An installer lays eight wires, with insulation of 0.8 to 1.1 mm, in this holder, and two hinged levers then drive it 2 mm forward with 200 N in all, onto slotted blades 0.38 mm thick. From the jack's axis and the back of its circuit board, the blades stand 5.7 mm above and below at 2.7 mm pitch, 9.1 mm high, inside towers 2.6 mm thick, 11.5 mm wide and 9.4 mm high with 1.2 mm wire slots, and the wires must stop about 7.2 mm from the board; a post of the same height, 1.05 x 3 mm, stands at one side edge to refuse a reversed holder, and a sunk arrow beside it points to it. The levers hinge 2.8 mm behind the board and 8.4 mm off the axis, their pushing ribs start 5.85 mm from the centre and end up 9.05 mm behind the board, and their inside is 14.2 mm wide and 18.6 mm high. Further ribs inside them, 9.4 mm apart, begin 12.8 mm behind the board. The cable, up to 9 mm thick, comes in from the rear along the axis. We need 1,000,000 a year, in V-0 plastic.

Each wire must be held on both sides of its blade, so it spans an inner and an outer bracket. Their notches are 0.75 mm wide, narrower than the insulation, and grip it. Between the brackets, pairs of stuffers 1.0 mm wide leave a 0.7 mm gap, which clears the blade by 0.16 mm on each face.

The levers push on four shoulders, 50 N each. Their crowns, of 10 mm radius, peak 3.8 mm from the axis. The push then runs 4.6 mm from the hinge line, which keeps the hand force low. The shoulders' inside corners yield locally at full load.

The cable's pairs pass through a 6.2 mm hole with a bar that parts them for the two rows. A rib on the side away from the post keys the holder, and a sunk arrow shows its direction.

PC V0 is moulded in one piece in a plain two-part mould, because notches, stuffers and shoulders all lie open along the draw.

CAD program (FreeCAD, mm):

```python
"""Wire manager: the holder for the eight wires.

Y runs rearward from its front edge, which ends up 6.2 mm behind the board. Z runs up from the jack's axis,
and the post stands on the +X side. BOARD_Y and MANAGER_Y count from the jack's face.
"""

import math

import FreeCAD as App
import Part
from FreeCAD import Vector

DRAFT, WALL, PLAY, CORNER = 0.5, 1.05, 0.1, 0.4
BOARD_W = 11.5
BOARD_T = 1.6
BOARD_Y = 11.2
BOARD_BACK = BOARD_Y + BOARD_T
IDC_PITCH = 2.7
IDC_ROW = 5.7
IDC_X = [(i - 1.5) * IDC_PITCH for i in range(4)]
BLOCK_L = 9.4
TOWER_T = 2.6
WIRE_SLOT = 1.2
LEAD_IN = 0.25
BLOCK_H = 2 * IDC_ROW + TOWER_T
KEY_X = BOARD_W / 2 - WALL / 2
ARROW_X = 3.9
ARROW_R = 0.7
ARROW_DEPTH = 0.15
MANAGER_Y = 19.0
MANAGER_W = 13.8
MANAGER_H = 17.0
MANAGER_T = 1.5
SEAT_GAP = 0.2
MANAGER_DEPTH = BOARD_BACK + BLOCK_L + SEAT_GAP - MANAGER_Y
MANAGER_L = MANAGER_DEPTH + MANAGER_T
NOTCH_W, NOTCH_L, CABLE_HOLE, SADDLE_L, SADDLE_Z = 0.75, 1.5, 6.4, 2.5, 3.4
STUFFER_W, STUFFER_GAP = WIRE_SLOT - 2 * PLAY, 0.7
CAM_X, CAM_Y, CAM_Z, CAM_R, CAM_FOOT = 5.7, 2.9, 3.8, 10.0, 2.4  # a shoulder at each corner, and its crown
STOP_X = 4.7
CABLE_D = 9.0

ORIGIN = Vector(0, 0, 0)
X_AXIS, Y_AXIS, Z_AXIS = Vector(1, 0, 0), Vector(0, 1, 0), Vector(0, 0, 1)


def with_mirror(shapes, normal):
    """The shapes and their mirror images across the plane through the origin."""
    return shapes + [shape.mirror(ORIGIN, normal) for shape in shapes]


def prism(points, direction):
    """Extrudes the polygon through the points."""
    return Part.Face(Part.makePolygon(points + points[:1])).extrude(direction)


def drafted(width, z0, z1, y0, y1, x=0):
    """A bar along Y that has its size at y0 and narrows toward y1."""
    inset = abs(y1 - y0) * math.tan(math.radians(DRAFT))
    front, rear = (0, inset) if y1 > y0 else (inset, 0)
    x0, x1 = x - width / 2, x + width / 2
    return Part.makeWedge(
        x0 + front, min(y0, y1), z0 + front, z0 + rear, x0 + rear,
        x1 - front, max(y0, y1), z1 - front, z1 - rear, x1 - rear,
    )


def rounded(width, height, length):
    """A block with rounded corners that has its size at y = 0 and narrows rearward."""
    inset = length * math.tan(math.radians(DRAFT))
    x, z = width / 2, height / 2
    cx, cz = x - CORNER, z - CORNER
    tall = Part.makeWedge(-cx, 0, -z, -z + inset, -cx, cx, length, z, z - inset, cx)
    wide = Part.makeWedge(-x, 0, -cz, -cz, -x + inset, x, length, cz, cz, x - inset)
    profile = Part.makePolygon([
        Vector(cx, 0, cz),
        Vector(x, 0, cz),
        Vector(x - inset, length, cz),
        Vector(cx, length, cz),
        Vector(cx, 0, cz),
    ])
    corner = Part.Face(profile).revolve(Vector(cx, 0, cz), Vector(0, -1, 0), 90)
    corners = with_mirror(with_mirror([corner], X_AXIS), Z_AXIS)
    return tall.multiFuse([wide] + corners).removeSplitter()


def saddle(start, length, thickness=WALL):
    """A trough for the cable's jacket."""
    inset = length * math.tan(math.radians(DRAFT))
    r0, r1 = CABLE_D / 2, CABLE_D / 2 + thickness
    profile = Part.makePolygon([
        Vector(r0, start, 0),
        Vector(r1, start, 0),
        Vector(r1 - inset, start + length, 0),
        Vector(r0 + inset, start + length, 0),
        Vector(r0, start, 0),
    ])
    ring = Part.Face(profile).revolve(ORIGIN, Y_AXIS, 360)
    return ring.common(drafted(2 * CABLE_D, -SADDLE_Z - CABLE_D, -SADDLE_Z, start, start + length))


def arrow(y):
    """A sunk arrow on a face that looks rearward: it points to the post's side, like the arrow beside the post."""
    angles = [math.radians(a) for a in (0, 120, 240)]
    points = [Vector(ARROW_X + ARROW_R * math.cos(a), y, ARROW_R * math.sin(a)) for a in angles]
    return prism(points, Vector(0, -ARROW_DEPTH, 0))


def shoulder_relief():
    """Cuts the wire manager's side back behind one crowned shoulder, where a lever's pushing rib works."""
    crown_end = CAM_Z + math.sqrt(CAM_R**2 - (CAM_R - CAM_Y) ** 2)
    half = math.asin((crown_end - CAM_Z) / CAM_R) / 2
    crown = Part.Arc(
        Vector(CAM_X, CAM_Y, CAM_Z),
        Vector(CAM_X, CAM_Y - CAM_R + CAM_R * math.cos(half), CAM_Z + CAM_R * math.sin(half)),
        Vector(CAM_X, 0, crown_end),
    ).toShape()
    sides = Part.makePolygon([
        Vector(CAM_X, 0, crown_end),
        Vector(CAM_X, 2 * MANAGER_L, crown_end),
        Vector(CAM_X, 2 * MANAGER_L, CAM_FOOT),
        Vector(CAM_X, CAM_Y, CAM_FOOT),
        Vector(CAM_X, CAM_Y, CAM_Z),
    ])
    return Part.Face(Part.Wire([crown] + sides.Edges)).extrude(Vector(2 * WALL, 0, 0))


def notch(x):
    """A round-ended slot for one wire, and the flare at its mouth."""
    r, z = NOTCH_W / 2, -MANAGER_H
    end = NOTCH_L - r
    arc = Part.Arc(Vector(x + r, end, z), Vector(x, NOTCH_L, z), Vector(x - r, end, z)).toShape()
    sides = Part.makePolygon([
        Vector(x - r, end, z),
        Vector(x - r, -NOTCH_L, z),
        Vector(x + r, -NOTCH_L, z),
        Vector(x + r, end, z),
    ])
    up = Vector(0, 0, 2 * MANAGER_H)
    slot = Part.Face(Part.Wire([arc] + sides.Edges)).extrude(up)
    flare_r = STUFFER_W / math.sqrt(2)
    flare = prism(
        [Vector(x + flare_r, 0, z), Vector(x, flare_r, z), Vector(x - flare_r, 0, z), Vector(x, -flare_r, z)], up
    )
    return slot.fuse(flare)


room, inner = BLOCK_H / 2 + 2 * PLAY, IDC_ROW - TOWER_T / 2 - PLAY
manager = rounded(MANAGER_W, MANAGER_H, MANAGER_L)
rear_edges = [e for e in manager.Edges if all(v.Y > MANAGER_L - 0.01 for v in e.Vertexes)]
manager = manager.makeFillet(LEAD_IN, rear_edges)
manager = manager.cut(rounded(BOARD_W + 2 * PLAY, 2 * room, MANAGER_DEPTH))

# inner brackets
bracket = drafted(MANAGER_W - WALL, CABLE_HOLE / 2, inner, MANAGER_DEPTH, 0)
manager = manager.multiFuse(with_mirror([bracket], Z_AXIS)).removeSplitter()

# stuffers push each wire beside its blade
for z0, z1 in (inner - CORNER, IDC_ROW - STUFFER_GAP / 2), (IDC_ROW + STUFFER_GAP / 2, room + CORNER):
    stuffers = [drafted(STUFFER_W, z0, z1, MANAGER_DEPTH, NOTCH_L, x) for x in IDC_X]
    manager = manager.multiFuse(with_mirror(stuffers, Z_AXIS)).removeSplitter()

# key rib, on the side away from the post
key = drafted(2 * WALL - PLAY, -WALL / 2, WALL / 2, MANAGER_DEPTH, 0, -KEY_X - WALL / 2)
manager = manager.fuse(key).removeSplitter()

for relief in with_mirror(with_mirror([shoulder_relief()], X_AXIS), Z_AXIS):
    manager = manager.cut(relief)

# notches in the inner and outer brackets grip each wire on both sides of its blade
for x in IDC_X:
    manager = manager.cut(notch(x))
manager = manager.removeSplitter()

# cable hole, with a bar that parts the pairs
bar = Part.makeBox(CABLE_HOLE, MANAGER_T, WALL, Vector(-CABLE_HOLE / 2, MANAGER_DEPTH, -WALL / 2))
hole = Part.makeCylinder(CABLE_HOLE / 2 - PLAY, MANAGER_T, Vector(0, MANAGER_DEPTH, 0), Y_AXIS)
hole.rotate(ORIGIN, Y_AXIS, 90)
manager = manager.cut(hole.cut(bar))

manager = manager.fuse(saddle(MANAGER_L, SADDLE_L))
rib = drafted(2 * STOP_X - WALL, room - WALL, room, MANAGER_L, MANAGER_L + WALL)  # stiffens the outer bracket
manager = manager.multiFuse(with_mirror([rib], Z_AXIS))
manager = manager.cut(arrow(MANAGER_L))

result = manager.removeSplitter()
Part.show(result)
```
